- Stiffens the corner where the front cross tube of a slope mower's frame meets a longitudinal side tube.
- Datum: the corner under the cross tube, on the side tube's inner face.
- The cross tube is 30 x 30 x 2 and runs inward from the datum. The side tube's face goes on 43 mm below the datum.
- When the mower stands across a 50 degree slope, the front of the frame takes 750 N sideways at ground level, 323 mm below. At worst one corner carries it all: 240 N m.
- Behind it, a lift crank with an eye of 20.5 mm radius turns on an axis 44 mm back and 13 mm down.
- Mud, stones, weather.
- 600 a year.

240 N m has to pass from one tube into the other. With the cross tube alone, the joint is 30 mm deep, and its upper and lower edges see about 240 / 0.030 = 8.0 kN. A plate that hangs 43 mm lower, down to the side tube's lower edge, makes it 73 mm deep and brings that down to 3.3 kN.

So the part is a flat triangle of 4 mm S235, laser-cut and welded along both tubes. It runs 100 mm along the cross tube, so that the extra depth fades out gradually. Both tips end in a 7 mm edge, because a sharp point would burn away in the weld.

The plate stands square to the mower's length. At 4 mm thick it stays more than 20 mm clear of the crank's eye behind it. It needs no fold and no hole, and is powder coated with the frame.

The model, in CadQuery:

```python
"""Front knee."""

import cadquery as cq

TUBE = 30
WALL_T = 4
WALL_TOP = 360
SIDE_TUBE_H = 80
KNEE_W = 100
KNEE_TOE = 7
EYE_Z = 338

height = EYE_Z - TUBE / 2 - WALL_TOP + SIDE_TUBE_H

result = (
    cq.Workplane("XY")
    .polyline([(0, 0), (KNEE_W, 0), (KNEE_W, -KNEE_TOE), (KNEE_TOE, -height), (0, -height)])
    .close()
    .extrude(WALL_T / 2, both=True)
)
```
